A sprung drive wheel needs a soft end to its upward travel. Its carrier slides on two vertical steel rods of 12 mm, and one stop goes on each rod, directly under the deck.

From the deck's underside, measured down: the end of the carrier's ball bush, 21 mm in diameter, stands at 55 mm when the robot is at rest. It may rise 12 mm before it meets the stop. A coil spring surrounds the same length of rod, with 30 mm outside diameter and 2.4 mm wire; it must not buckle sideways or rub on the rod.

With half the loaded robot on one wheel, each stop takes about 200 N, with some shock. The stop has to stay up against the deck by itself. The robot runs indoors. We need 12,000 a year.

The stop has to fill the space from the deck to 43 mm below it, so that the bush meets it after 12 mm. A length of rubber tube with a steel washer under it does this with one cut and no mould. I choose NBR, which stands the grease of the ball bushes.

The bore is 11 mm on a 12 mm rod. A lighter stretch, with a bore of 11.7 mm, is too little to hold every sleeve up: the bore of extruded tube varies by about 0.5 mm either way, so some would be loose and slide down onto the bush. From 11 mm, even a tube that comes out at 11.5 mm grips the rod, without glue or a collar. On the rod the outside swells to about 20.6 mm.

The outside is 20 mm. The spring's bore is 30 − 2 × 2.4 = 25.2 mm, so 2.3 mm remain all round the swollen sleeve: the coils move freely, yet the sleeve catches them before they reach the rod. It also stays within the bush's 21 mm end, but only the rim of that end is steel. Further in lies the bush's seal, which must not carry the load, and much of a bare rubber face would press on it. So a steel washer of 13 × 20 × 2 mm, a stock size for M12, is glued under the sleeve and takes the load to the rim. The glue has only the washer's 3 g to hold up, since each knock presses the joint together. The sleeve is cut to 41 mm: with the washer that makes 43 mm, which keeps the 12 mm of travel.

The section is 219 mm², so 200 N presses it with about 0.9 MPa. The long sleeve can shorten and soften the knock.

The model below is the sleeve alone, before the rod stretches it; the washer is a bought part.

The part in build123d (millimetres):

```python
"""Bump buffer. Ends the wheel's upward travel, and guides the spring. z = 0 under the washer that is glued to its lower end; its upper end meets the deck."""

from build123d import *

DECK_Z = 183
WHEEL_R = 70
WHEEL_TRAVEL = 12
CARRIER, CARRIER_Z = (30, 110, 60), -5.5  # its underside, from the axle
BUSH_FLANGE = 3.5
BUFFER_D, BUFFER_BORE = 20, 11  # the 12 mm rod stretches it, so that it stays up
WASHER_T = 2  # steel, 13 x 20; it keeps the load off the bush's seal
SPRING_Z = WHEEL_R + CARRIER_Z + CARRIER[2]
BUMP_Z = SPRING_Z + BUSH_FLANGE + WHEEL_TRAVEL


def face(plane, points, radius=0):
    """A polygon on a plane, its corners rounded."""
    with BuildSketch(plane) as sketch:
        with BuildLine():
            Polyline(*points, close=True)
        make_face()
        if radius:
            fillet(sketch.vertices(), radius)
    return sketch.sketch


def turned(points):
    """A solid of revolution about z, from (radius, z) corners."""
    with BuildPart() as part:
        revolve(face(Plane.XZ, points), Axis.Z)
    return part.part


bore = BUFFER_BORE
outside = BUFFER_D
length = DECK_Z - BUMP_Z - WASHER_T
z = WASHER_T

result = turned([(bore / 2, z), (outside / 2, z), (outside / 2, z + length), (bore / 2, z + length)])
```
